Four lift motors hang under the ends of an aircraft's booms. Each motor's mount is the lower half of a clamp; this part is the upper half. Twelve a year.

Datum: the boom's axis, z up, in mm.
- Boom: tube, 20 outside, wall 1, with a 3.1 hole in its top at the clamp's middle. The hole sets the motor upright and must be used for that.
- Mount: 16 long along the boom. Its top face is at z = -0.75, with M3 threads at 14.5 either side of the axis.
- Room: posts of the cover stand 21 either side of the axis, and cables cross at z = 15.8.
- Load: the rotor's 64 N acts 34 from the clamp's middle, and so tips the mount. The cap takes about 104 N at one end.
- It must grip without slipping under vibration, and come off for service.

The grip depends on a true bore and on ears that don't creep under screw tension, so I mill the cap from 6061-T6 in two set-ups. Plastic would relax.

The bore is 20, like the tube. The cap's lower face is at z = 0.75, which leaves a gap of 1.5 to the mount: the screws then squeeze the tube and never close the halves on each other.

The crown is 22 wide and its top is at z = 14, with 4 mm of metal above the tube. That is enough thread for an M3 set screw, whose end enters the tube's hole and clocks the motor. The top stays 1.8 below the cables.

The ears reach to 19 either side, and their tops are at z = 9, so the screw heads clear the crown by 0.75. The 104 N is small beside the screws' own tension. At 1,000 N each, an ear bends beside the crown with only 1,000 x 3.5 / (16 x 8.25² / 6) = 19 MPa. What sets the ears' height is the neck between the bore and the corner where ear and crown meet. With tops at z = 6 it would be √(11² + 6²) - 10 = 2.53 thick, and the screw would pull 4.6 outside its middle. That would bend it with 1,000 x 4.6 / (16 x 2.53² / 6) = 270 MPa, and the straight pull would add 22. The sum of 292 MPa is over the alloy's yield of about 275 MPa. The tube's push on the bore would take off about a fifth, which leaves too little margin.

With tops at z = 9 the neck is √(11² + 9²) - 10 = 4.21 thick, and the screw pulls 5.1 outside its middle. That bends it with 1,000 x 5.1 / (16 x 4.21² / 6) = 108 MPa, and the straight pull adds 11. The sum of about 120 MPa is less than half the yield, even without the tube's help. The screw heads end at z = 12, still below the crown's top, and M3 x 16 screws hold in 6.25 of the mount's thread.

The model, in CadQuery:

```python
"""Clamp cap."""

import cadquery as cq

BOOM_D = 20
CLAMP_L = 16
CLAMP_W = 38
CLAMP_GAP = 1.5
CLAMP_SCREW_X = 14.5
CLAMP_TOP = 14
CLAMP_EAR = 9  # lower ears would leave too thin a neck beside the bore
CLAMP_CROWN = 22

boom = cq.Workplane("XZ").circle(BOOM_D / 2).extrude(CLAMP_L, both=True)

cap = (
    cq.Workplane("XY", origin=(0, 0, CLAMP_GAP / 2))
    .rect(CLAMP_W, CLAMP_L)
    .extrude(CLAMP_EAR - CLAMP_GAP / 2)
    .union(
        cq.Workplane("XY", origin=(0, 0, CLAMP_GAP / 2))
        .rect(CLAMP_CROWN, CLAMP_L)
        .extrude(CLAMP_TOP - CLAMP_GAP / 2)
    )
    .cut(boom)
    .faces(">Z")
    .workplane(origin=(0, 0, 0))
    .hole(2 * 1.5)  # M3, for the set screw
    .pushPoints([(CLAMP_SCREW_X, 0), (-CLAMP_SCREW_X, 0)])
    .hole(2 * 1.7)
)

result = cap
```
